Inside a 500 V DC box, a brass bar joins four string leads to one output cable, and this part has to hold and insulate it; 30,000 a year. The bar is 10 wide, 45 long and 14 high. From its middle, leads of 2.5 mm² enter one long side at 10.5 and 18 to either side; the output, whose ferrule has an 8.4 mm collar, leaves the other side at the middle. All wire axes lie 6.5 above the bar's underside. Clamping screws are driven from above. A snap-on cover seats 6.5 above the bar; its two hooks, 8 wide and 18.8 over the barbs, catch 5.7 below that seat, midway along the long sides. The mounting plate offers two holes for 3.9 mm tapping screws, 30 apart, 14.5 from the bar's middle on the output side.

This is an open-topped box in flame-retardant PA6, 21 x 49 x 22 mm with 1.5 mm walls. The wires decide the mould. It parts at the height of their axes, and a slide on each long side forms the wire spouts and the hook's window.

The spouts stand out 5 mm, so no bare metal lies near the surface. The output's is bored 8.8 for the 8.4 collar, the others 6. At 7.5 mm apart, two neighbouring inlet spouts merge into one, and a web ties the two pairs together.

Small ribs leave 9.9 x 44.9 mm for the bar. It is pressed in with 0.1 mm of squeeze, guided by tapered tops, and can't rattle while the screws are driven.

The inlets fill one side, so both mounting ears are on the other, to either side of the output. They are 3.5 thick with 4.3 mm holes.

The part in build123d (millimetres):

```python
"""Block housing. The origin is on its underside, 1.5 below the middle of the bar's underside; x points to the output. The link is the brass bar."""

from build123d import *

DRAFT = 1
FINE_DRAFT = 0.6  # small mouldings and slender cores
SCREW_HOLE = 4.3
RIB = 1.5
BLOCK_W = 21
BLOCK_L = 49
BLOCK_H = 22
SPOUT_D, SPOUT_L, SPOUT_Z, EAR_X, EAR_Y, EAR_T = 9.6, 5, 8, 14.5, 15, 3.5
OUTLET_SPOUT, OUTLET_BORE = 10.4, 8.8  # takes the 8.4 collar of a DIN 46228-4 ferrule for 10 mm2
INLETS = (18, 10.5, -10.5, -18)
LINK_W = 10
LINK_L = 45
SNAP_W = 8
SNAP_Z = 16.5
UP = (Align.CENTER, Align.CENTER, Align.MIN)
DOWN = (Align.CENTER, Align.CENTER, Align.MAX)


def block_room():
    with BuildPart() as room:
        with BuildSketch(Plane.XY.offset(BLOCK_H)):
            RectangleRounded(BLOCK_W - 2 * RIB, BLOCK_L - 2 * RIB, 0.8)
        extrude(amount=RIB - BLOCK_H, taper=FINE_DRAFT)
    return room.part


with BuildPart() as housing:
    with BuildSketch(Plane.XY.offset(SPOUT_Z)) as waist:
        RectangleRounded(BLOCK_W, BLOCK_L, 2)
    extrude(amount=BLOCK_H - SPOUT_Z, taper=FINE_DRAFT)
    extrude(waist.sketch, -SPOUT_Z, taper=FINE_DRAFT)
    with BuildSketch(Plane.YZ.offset(1 - BLOCK_W / 2)), Locations((0, SPOUT_Z)):  # web between the pairs of inlets
        Rectangle(2 * INLETS[1], 2.4)
    extrude(amount=-SPOUT_L - 1, taper=DRAFT)
    for side, places, outside, bore in ((-1, INLETS, SPOUT_D, 6), (1, [0], OUTLET_SPOUT, OUTLET_BORE)):  # wire spouts
        for d, mode in ((outside, Mode.ADD), (bore, Mode.SUBTRACT)):
            with Locations([Pos(side * (BLOCK_W / 2 + SPOUT_L), y, SPOUT_Z) * Rot(0, -90 * side, 0) for y in places]):
                Cone(d / 2, d / 2 + (0.1 if mode == Mode.ADD else -0.1), SPOUT_L + 2, align=UP, mode=mode)
    add(block_room(), mode=Mode.SUBTRACT)
    with BuildSketch(Plane.XY.offset(RIB + 3)) as ribs:  # crush ribs that grip the link, with a lead-in
        with GridLocations(LINK_W + 4.6, 28, 2, 2):
            Rectangle(4.7, 1.2)
        with GridLocations(0, LINK_L + 1.2, 1, 2):
            Rectangle(1.2, 1.3)
    extrude(amount=-3)
    extrude(ribs.sketch, 1, taper=14)
    with BuildSketch():  # ears
        with Locations((EAR_X - 0.7, 0)), GridLocations(0, 2 * EAR_Y, 1, 2):
            RectangleRounded(9.4, 8, 2.5)
        with Locations((EAR_X, 0)), GridLocations(0, 2 * EAR_Y, 1, 2):
            Circle(SCREW_HOLE / 2, mode=Mode.SUBTRACT)
    extrude(amount=EAR_T)
    with Locations((0, 0, SNAP_Z)):  # windows for the cover's barbs
        Box(BLOCK_W + 1, SNAP_W + 1, 2.5, align=DOWN, mode=Mode.SUBTRACT)

result = housing.part
```
